- Body of a servo motor: carries the stator and front bearing, and bolts to the machine. 12,000 a year.
- Datum: mounting face and shaft axis; lengths run rearward, angles from the connector side, counter-clockwise as seen from the machine.
- Machine: flange 82 square, spigot 50 j6 x 2.5, four M6 bolts on a 95 circle at 45°, heads behind the flange. Body within 82 square.
- Shaft seal: 45 across, from 1.5 to 8.5.
- Bearing: 42 across, from 12 to 24, fitted from the front; 495 N radial or 330 N axial, no end play.
- Stator: 74.1 across when cold, from 39 to 118.8, tight to 155 °C, reacting 8.1 N m. Its 70.4 mm front rim ends at 23, with notches 3.2 wide and 4 deep at 0, 75, 180 and 255° to set its angle.
- Rear shield: joint at 138.5, spigot 74.98 x 5.5, four M4 screws at ±22.5, ±35.
- About 95 W of heat; IP65.

Flange, bearing seat and stator bore must share one axis, so they are one A380 die casting, turned from both ends, drilled, tapped and painted.

Scoops of 7 mm radius run along the corners and clear the bolt heads. They leave 3.5 mm of wall round the 74 M7 stator bore; the crowned faces leave 3.7. The stack is shrunk in with at least 0.10 mm of interference if no sheet is under size, against about 0.098 lost by 155 °C.

The bearing sits against a 2.5 mm lip. In front of it, a groove with a 15° flank takes a bevelled circlip, which wedges out the end play. An O-ring groove in the seat keeps the outer ring from creeping.

Four tapered ribs between hub and wall enter the stator's notches. They are 2.6 mm wide at the tip, about 0.3 clear on each side.

Eight blind cored holes, 5.5 mm across and 20 deep, thin the metal where the lobes meet the flange, which would otherwise freeze porous.

The model, in FreeCAD:

```python
"""Housing. z runs forward from the mounting face, so lengths behind it are negative; x points to the connector side."""

import FreeCAD as App
import Part
from FreeCAD import Vector
from math import cos, radians, sin, sqrt, tan

FLANGE, FLANGE_T, FLANGE_CORNER = 82, 8, 8
EDGE_R, EDGE_RISE, EDGE_CROWN_R = 1, 1.4, 400   # its rear edge is rounded at the corners; the rounding runs out on an arc along each side
SPIGOT_D, SPIGOT_H = 50, 2.5                    # 50 j6 centring spigot
BOLT_CIRCLE, BOLT_HOLE = 95, 6.6                # for four M6 bolts
HOUSING_END = -138.5
BODY, CROWN_R = 81.4, 150                       # across the crowned faces
SCOOP_R, SCOOP_FLARE = 7, 2                     # room for the bolt heads; its walls open by this angle
LOBE_R, ROOT_R = 2, 1.2
DRAFT, CORE_DRAFT = 1.5, 2.5                    # die casting, outside and inside
LEAD_IN = 0.5
STACK_FRONT = -39
STATOR_D = 74
HEAD_BORE, HEAD_FRONT = 71.8, -28               # room for the potted front winding head
FRONT_D = 42
FRONT_W = 12
FRONT_AT = -12
FRONT_BACK = FRONT_AT - FRONT_W
SEAL_D, SEAL_W, SEAL_SUNK = 45, 7, 1.5          # DIN 3760 AS 20 x 45 x 7, sunk clear of a hub on the shaft's shoulder
SEAL_BACK = -SEAL_SUNK - SEAL_W
BORE_GROOVE_D = 45
BORE_GROOVE_W = 1.55
BORE_GROOVE_UNDER = 0.4
CLIP_BEVEL = 15
FRONT_HUB_D, FRONT_HUB_END, FRONT_LIP_D, FRONT_WALL = 51, -26.5, 37, 5
HUB_RIBS, HUB_RIB_T, HUB_RIB_END = (0, 75, 180, 255), 4.5, -26  # unevenly set: they clock the stator
LOBE_CORE_AT, LOBE_CORE_D, LOBE_CORE_L = (21.5, 34.2), 5.5, 20
BORE_DRAFT, CAST_BORE = 0.7, 73.5               # the long core, at the open end
SHIELD_SCREW_X, SHIELD_SCREW_Y = 22.5, 35
PILOT_D = 75
PILOT_L = 5.5
GROOVE_H = 1.15
GROOVE_W = 2.1
FRONT_CREEP_AT = FRONT_AT - FRONT_W / 2
FRONT_CREEP_D = FRONT_D + 2 * GROOVE_H + 0.2
CAST_R = 1
TAP_DRILL = {3: 2.5, 4: 3.3}
SHIELD_TAP = (9.5, 12)


def polar(r, angle):
    return Vector(r * cos(radians(angle)), r * sin(radians(angle)), 0)


def slope(angle):
    return tan(radians(angle))


BOLTS = [polar(BOLT_CIRCLE / 2, a) for a in (45, 135, 225, 315)]
LOBE_CORES = [(i * x, j * y) for x, y in (LOBE_CORE_AT, LOBE_CORE_AT[::-1]) for i in (1, -1) for j in (1, -1)]
SHIELD_SCREWS = [(i * SHIELD_SCREW_X, j * SHIELD_SCREW_Y) for i, j in ((1, 1), (-1, 1), (-1, -1), (1, -1))]


def revolved(*points):
    """A round piece, from the (radius, z) corners of half its section."""
    corners = [Vector(r, 0, z) for r, z in points]
    section = Part.Face(Part.makePolygon(corners + corners[:1]))
    return section.revolve(Vector(0, 0, 0), Vector(0, 0, 1), 360)


def tapped_hole(d, thread, drilled):
    """A blind tapped hole with its countersink and the drill's point, going down from z = 0."""
    r, core = d / 2, TAP_DRILL[d] / 2
    return revolved((0, 0), (r + 0.2, 0), (r, -0.2), (r, -thread), (core, -thread), (core, -drilled), (0, -drilled - core / slope(70)))


def four_sided(side, z=0):
    """A closed outline that repeats one side four times; two points make a line, three an arc."""
    edges = []
    for angle in (0, 90, 180, 270):
        turn = App.Rotation(Vector(0, 0, 1), angle)
        for segment in side:
            points = [turn.multVec(p) + Vector(0, 0, z) for p in segment]
            curve = Part.Arc(*points) if len(points) == 3 else Part.LineSegment(*points)
            edges.append(curve.toShape())
    return Part.Wire(edges)


def across_x(p):
    return Vector(p.x, -p.y, 0)


def across_diagonal(p):
    return Vector(p.y, p.x, 0)


def rounded_square(width, corner_r, z):
    h = width / 2
    end = Vector(h, h - corner_r, 0)
    middle = Vector(h - corner_r, h - corner_r, 0) + polar(corner_r, 45)
    return four_sided([(across_x(end), end), (end, middle, across_diagonal(end))], z)


def crowned_square(across, crown_r, corner_r):
    k = crown_r - across / 2
    crown = Vector(-k, 0, 0)
    c = (sqrt(2 * (crown_r - corner_r) ** 2 - k ** 2) - k) / 2
    corner = Vector(c, c, 0)
    end = crown + (corner - crown) * (crown_r / (crown_r - corner_r))
    return four_sided([
        (across_x(end), Vector(across / 2, 0, 0), end),
        (end, corner + polar(corner_r, 45), across_diagonal(end))])


def body_outline(across, edge, z):
    """Four crowned faces, and a scoop at each corner that lets a key reach the flange bolt."""
    bolt = BOLTS[0]
    crown = Vector(across / 2 - CROWN_R, 0, 0)
    along, inward = polar(1, -SCOOP_FLARE), polar(1, -90 - SCOOP_FLARE)
    touch = bolt + inward * SCOOP_R
    # The rounding between the scoop's wall and the crowned face
    start = bolt + inward * (SCOOP_R + edge)
    run = start - crown
    b = run.dot(along)
    centre = start + along * (sqrt(b ** 2 - run.dot(run) + (CROWN_R - edge) ** 2) - b)
    on_wall = centre - inward * edge
    on_crown = crown + (centre - crown) * (CROWN_R / (CROWN_R - edge))
    middle = centre + (on_wall + on_crown - centre * 2).normalize() * edge
    return four_sided([
        (across_x(on_crown), Vector(across / 2, 0, 0), on_crown),
        (on_crown, middle, on_wall),
        (on_wall, touch),
        (touch, bolt - polar(SCOOP_R, 45), across_diagonal(touch)),
        (across_diagonal(touch), across_diagonal(on_wall)),
        (across_diagonal(on_wall), across_diagonal(middle), across_diagonal(on_crown))], z)


def ring_groove(d, at):
    """An O-ring's groove in a bore."""
    return about_axis([(d / 2, at + GROOVE_W / 2), (d / 2, at - GROOVE_W / 2)])


def clip_flank(r):
    """Height of the bevel of the bore's circlip and of its groove, above the bearing's face."""
    return BORE_GROOVE_W - (r - FRONT_D / 2) * slope(CLIP_BEVEL)


def cast_bore_r(z):
    return CAST_BORE / 2 - (z - HOUSING_END) * slope(BORE_DRAFT)


FRONT_BORES = [
    (SEAL_D / 2 + LEAD_IN, SPIGOT_H), (SEAL_D / 2, SPIGOT_H - 1), (SEAL_D / 2, SEAL_BACK), (FRONT_D / 2 + LEAD_IN, SEAL_BACK),
    (FRONT_D / 2, SEAL_BACK - LEAD_IN), (FRONT_D / 2, FRONT_BACK), (FRONT_LIP_D / 2, FRONT_BACK), (FRONT_LIP_D / 2, FRONT_HUB_END)]
CLIP_GROOVE = [
    (FRONT_D / 2, FRONT_AT + BORE_GROOVE_W), (BORE_GROOVE_D / 2, FRONT_AT + clip_flank(BORE_GROOVE_D / 2)), (BORE_GROOVE_D / 2, FRONT_AT - BORE_GROOVE_UNDER)]
PILOT_SEAT_END = HOUSING_END + PILOT_L + 1
STATOR_BORES = [
    (PILOT_D / 2 + LEAD_IN, HOUSING_END), (PILOT_D / 2, HOUSING_END + 1), (PILOT_D / 2, PILOT_SEAT_END), (STATOR_D / 2, PILOT_SEAT_END + 2),
    (STATOR_D / 2, STACK_FRONT), (HEAD_BORE / 2, STACK_FRONT), (HEAD_BORE / 2, HEAD_FRONT), (HEAD_BORE / 2 - 1.5, HEAD_FRONT + 1.5)]


def about_axis(contour):
    """The room inside a bore's contour, or the solid inside the spigot's."""
    return revolved((0, contour[0][1]), *contour, (0, contour[-1][1]))


def front_room(start):
    """The ring-shaped room between the cast bore and the bearing hub, from z = start to the front wall."""
    floor, hub_end, hub = -FRONT_WALL, FRONT_HUB_END, FRONT_HUB_D / 2
    room = revolved((0, start), (cast_bore_r(start), start), (cast_bore_r(floor), floor), (hub + (floor - hub_end) * slope(CORE_DRAFT), floor),
                    (hub, hub_end), (0, hub_end))
    rims = [e for e in room.Edges if isinstance(e.Curve, Part.Circle) and e.CenterOfMass.z > hub_end - 0.01]
    return room.makeFillet(1.5, rims)


def hub_ribs():
    top = -FRONT_WALL + 1
    middle = (FRONT_HUB_D + CAST_BORE) / 4 - 0.5
    ends = []
    for z in (top, HUB_RIB_END):
        inset = (top - z) * slope(CORE_DRAFT)
        x, y = 7 - inset, HUB_RIB_T / 2 - inset
        ends.append(Part.makePolygon([Vector(middle + i * x, j * y, z) for i, j in ((-1, -1), (1, -1), (1, 1), (-1, 1), (-1, -1))]))
    rib = Part.makeLoft(ends, True, True)
    return [rib.rotated(Vector(0, 0, 0), Vector(0, 0, 1), angle) for angle in HUB_RIBS]


def rounded_flange():
    """A blank a little larger than the flange, whose rounded rear edge cuts only the corners."""
    outline = crowned_square(FLANGE + 2 * EDGE_RISE, EDGE_CROWN_R, FLANGE_CORNER)
    blank = Part.Face(outline).extrude(Vector(0, 0, -FLANGE_T))
    return blank.makeFillet(EDGE_R, [e for e in blank.Edges if e.CenterOfMass.z < -FLANGE_T + 0.01])


def housing_shell():
    """The housing's outside and its cored front room, before any bore."""
    side = FLANGE + 10
    plate = Part.makeBox(side, side, FLANGE_T, Vector(-side / 2, -side / 2, -FLANGE_T))
    body = Part.Face(body_outline(BODY, LOBE_R, -FLANGE_T)).extrude(Vector(0, 0, HOUSING_END + FLANGE_T))
    shell = plate.fuse(body).removeSplitter()
    root = [e for e in shell.Edges if abs(e.CenterOfMass.z + FLANGE_T) < 0.01
            and max(abs(e.CenterOfMass.x), abs(e.CenterOfMass.y)) < FLANGE / 2]
    shell = shell.makeFillet(ROOT_R, root)
    # The flange's rim, drafted toward the machine
    rim = rounded_square(FLANGE, FLANGE_CORNER, -FLANGE_T)
    inset = FLANGE_T * slope(DRAFT)
    drafted = Part.makeLoft([rim, rounded_square(FLANGE - 2 * inset, FLANGE_CORNER - inset, 0)], True, True)
    flange = drafted.common(rounded_flange())
    outside = flange.fuse(Part.Face(rim).extrude(Vector(0, 0, HOUSING_END)))
    shell = shell.common(outside)
    spigot = about_axis([(SPIGOT_D / 2 - LEAD_IN, SPIGOT_H), (SPIGOT_D / 2, SPIGOT_H - LEAD_IN), (SPIGOT_D / 2, 0)])
    shell = shell.fuse(spigot).removeSplitter()
    # The long core leaves the bearing hub standing on the front wall
    shell = shell.cut(front_room(HOUSING_END))
    return shell.multiFuse(hub_ribs()).removeSplitter()


def core_pins(places, face, d, depth):
    """Blind cored holes that go down from a face."""
    pins = []
    for x, y in places:
        pin = Part.makeCone(d / 2, d / 2 - depth * slope(CORE_DRAFT), depth, Vector(x, y, face), Vector(0, 0, -1))
        pins.append(pin.makeFillet(CAST_R, [e for e in pin.Edges if e.CenterOfMass.z < face - depth + 0.01]))
    return pins


housing = housing_shell()
housing = housing.cut(core_pins(LOBE_CORES, 0, LOBE_CORE_D, LOBE_CORE_L))
for bore in (about_axis(FRONT_BORES), about_axis(CLIP_GROOVE), ring_groove(FRONT_CREEP_D, FRONT_CREEP_AT), about_axis(STATOR_BORES)):
    housing = housing.cut(bore)
housing = housing.cut([Part.makeCylinder(BOLT_HOLE / 2, FLANGE_T + ROOT_R, p, Vector(0, 0, -1)) for p in BOLTS])
screw_hole = tapped_hole(4, *SHIELD_TAP).rotated(Vector(0, 0, 0), Vector(1, 0, 0), 180)
housing = housing.cut([screw_hole.translated(Vector(x, y, HOUSING_END)) for x, y in SHIELD_SCREWS])

result = housing.removeSplitter()
Part.show(result)
```
